- Closes the outer side of a robot's shoulder hub, and lets the cable harness in on the axis.
- The hub's opening is 156 mm across, in a flat machined face that reaches to 215 mm. M4 threads, six of them, lie on a 170 mm circle.
- Harness: a bundle 26 mm across, which twists and sways as the arm swings. It must not touch a bare edge.
- No load but the harness's pull and an occasional knock.
- Dust and splashes must stay out (IP54). The cap comes off for service.
- One per robot, 400 a year.

This is a lid with a cable hole, so a flat disc is enough. I cut it by laser from 3 mm 5052 sheet, which lies flat under six screws and takes a standard grommet for 3 mm sheet.

The grommet sets the middle hole: 42 mm in the sheet for a 30 mm bore, which leaves 2 mm round the bundle, still to be closed against dust. Its rubber covers the cut edge.

The disc is 184 mm across. It overlaps the opening by 14 mm all round, with the screw circle in the middle of that land, and stays well inside the machined face. The holes are 4.5 mm, so the lid goes on without fuss. The land is wide enough for a bead of liquid sealant, which saves a gasket. The cap is painted like the casting that it closes.

CAD program (CadQuery, mm):

```python
"""Shoulder cap."""

import cadquery as cq

CLEAR = {3: 3.4, 4: 4.5, 5: 5.5, 6: 6.6, 8: 9, 10: 11, 16: 18}
MOUTH = 78
CAP_T = 3
GROMMET_D = 42

result = (
    cq.Workplane("XY")
    .circle(MOUTH + 14)
    .circle(GROMMET_D / 2)
    .polarArray(MOUTH + 7, 30, 360, 6)
    .circle(CLEAR[4] / 2)
    .extrude(CAP_T)
)
```
